Two paint hoses run along the upper arm of a painting robot, outside its electrical conduit. This part holds them clear of the arm's flat cable cover.
- Hoses: 23 mm outside diameter, one above the other, both parallel to the arm. The lower one's underside must be at least 60 mm above the cover.
- Their two clips share one M5 screw, with a hose centre 18.5 mm below it and another 18.5 mm above it.
- Cover: 2 mm sheet with two 5.5 mm holes, 14 mm apart along the arm and 19 mm to one side of the face that takes the clips. The flat ends 9 mm beyond the holes.
- A second post stands 50 mm further along the arm.
- Hose pull: 50 N square to the clip face.
- Paint mist; 1,600 a year.

The clip screw must stand at least 60 + 11.5 + 18.5 = 90 mm above the cover. I put it at 95 mm and end the upright at 105 mm.

An angle with one bend does the job: laser-cut from 3 mm S235, folded and zinc-plated against the wet mist. The foot is 28 mm long, which uses the flat of the cover and leaves room for screw heads in front of the bend. The width is 40 mm, so two posts at 50 mm pitch keep a 10 mm gap.

The 50 N pull acts 89 mm above the top of the bend. The section modulus is 40 x 3² / 6 = 60 mm³, so the stress is 4,450 / 60 = 74 MPa, about a third of the steel's yield. All three holes are 5.5 mm for M5 and are cut in the flat, before bending.

The model, in build123d:

```python
"""Sleeve post."""

from math import copysign
from build123d import *

def both_sides(points):
    return [(u, side * v) for u, v in points for side in (1, -1)]


CLEAR = {3: 3.4, 4: 4.5, 5: 5.5, 6: 6.6, 8: 9, 10: 11, 14: 15.5}
POST_T = 3
POST_W = 40
POST_FOOT = 28
POST_SCREWS = both_sides([(19, 7)])
SLEEVE_POST_H = 105
SLEEVE_POST_HOLE = (0, 95)


def spot(way, at, point=(0, 0)):
    u, v = point
    return {"x": Vector(at, u, v), "y": Vector(u, at, v), "z": Vector(u, v, at)}[way[-1]]


def sign(way):
    return -1 if way[0] == "-" else 1


def seat(way, at, point=(0, 0), turn=0):
    """A place on the face that looks this way, with z along the face's normal."""
    return Location(Plane(spot(way, at, point), spot(way, 0, (1, 0)), spot(way, sign(way)))) * Rot(0, 0, turn)


def wedge(axis, points, start, end):
    return Solid.extrude(Face(Wire.make_polygon([spot(axis, start, p) for p in points])), spot(axis, end - start))


def bent(plane, path, thick, start, end, radius=1):
    """Sheet along a middle line of square bends, with their inside radius in thicknesses."""
    line = [Vector(p) for p in path]
    normals = [Vector(0, 0, thick / 2).cross((b - a).normalized()) for a, b in zip(line, line[1:])]
    shifts = [normals[0], *(a + b for a, b in zip(normals, normals[1:])), normals[-1]]
    with BuildSketch(plane.offset(start)) as profile:
        Polygon(*(p - s for p, s in zip(line, shifts)), *[p + s for p, s in zip(line, shifts)][::-1], align=None)
        for p, s, a, b in zip(line[1:], shifts[1:], normals, normals[1:]):
            inward = copysign(1, a.cross(b).Z)
            for corner, r in ((p + s * inward, radius * thick), (p - s * inward, (radius + 1) * thick)):
                fillet(profile.vertices().sort_by_distance(corner)[0], r)
    extrude(profile.sketch, end - start, dir=plane.z_dir)


high = SLEEVE_POST_H
hole = SLEEVE_POST_HOLE
jib = None

with BuildPart() as post:
    bent(Plane.XZ, [(POST_FOOT, POST_T / 2), (POST_T / 2, POST_T / 2), (POST_T / 2, high)], POST_T, -POST_W / 2, POST_W / 2)
    if jib:
        add(wedge("x", jib, 0, POST_T))
    with Locations(*POST_SCREWS, seat("-x", 0, hole)):
        Hole(CLEAR[5] / 2)

result = post.part
```
